- Front face of a control cabinet's hinged door, indoors in dust; one per station, 150 a year.
- Datum: middle of the door, x to the right, y up. Hinges on the left.
- Its edge meets a rolled rim, 410 x 346 mm outside with 25 mm corners and 18 mm deep, which carries the hinges.
- A quarter-turn lock with a 22 mm threaded body sits at x = 165, y = 118 mm.
- A holder for a hand-held operator panel is fixed by four M4 screws at x = ±78, y = -5 and 45 mm. Panel and holder weigh about 2 kg, and a hand may push on them with 100 N.
- An M5 earth stud sits at x = -114, y = 10 mm.

The rim already gives the door its depth and stiff edge, so the face can stay a flat sheet. I laser-cut it from DC01 to the rim's outline, 410 x 346 mm with 25 mm corners, and weld it on.

The 100 N push on the operator panel sets the thickness. With 2 mm, and the edge taken as simply supported, the middle gives way by about 0.0135 x 100 x 346² / 154,000 = 1 mm. The holder spreads the load over four screws, so the real figure is smaller. The sheet weighs 2.2 kg, which the hinges carry easily.

All holes are cut in the same run: 22.5 mm for the lock, four of 4.5 mm for the holder and one of 5.5 mm for the earth stud. No threads are cut, because 2 mm of sheet would hold too little of one.

The part in CadQuery (millimetres):

```python
"""Door."""

import cadquery as cq

CLEAR = {3: 3.4, 4: 4.5, 5: 5.5, 6: 6.6, 8: 9, 10: 11, 12: 13.5, 16: 17.5}

BOX_W = 410
BOX_H = 346
BOX_R = 25
PANEL_SHEET = 2
LOCK = (165, 118)
PENDANT_Y = 20
BRACKET_SCREWS = [(x, y) for x in (-78, 78) for y in (-25, 25)]
DOOR_STUD = (-114, 10)


def end_plate(width, height, thickness, corner_r):
    return (
        cq.Workplane("XY")
        .rect(width, height)
        .extrude(thickness)
        .edges("|Z")
        .fillet(corner_r)
    )


def make_door():
    return (
        end_plate(BOX_W, BOX_H, PANEL_SHEET, BOX_R)
        .faces(">Z")
        .workplane(origin=(0, 0, PANEL_SHEET))
        .pushPoints([LOCK])
        .hole(22.5)
        .pushPoints([(x, y + PENDANT_Y) for x, y in BRACKET_SCREWS])
        .hole(CLEAR[4])
        .pushPoints([DOOR_STUD])
        .hole(CLEAR[5])
    )


result = make_door()
```
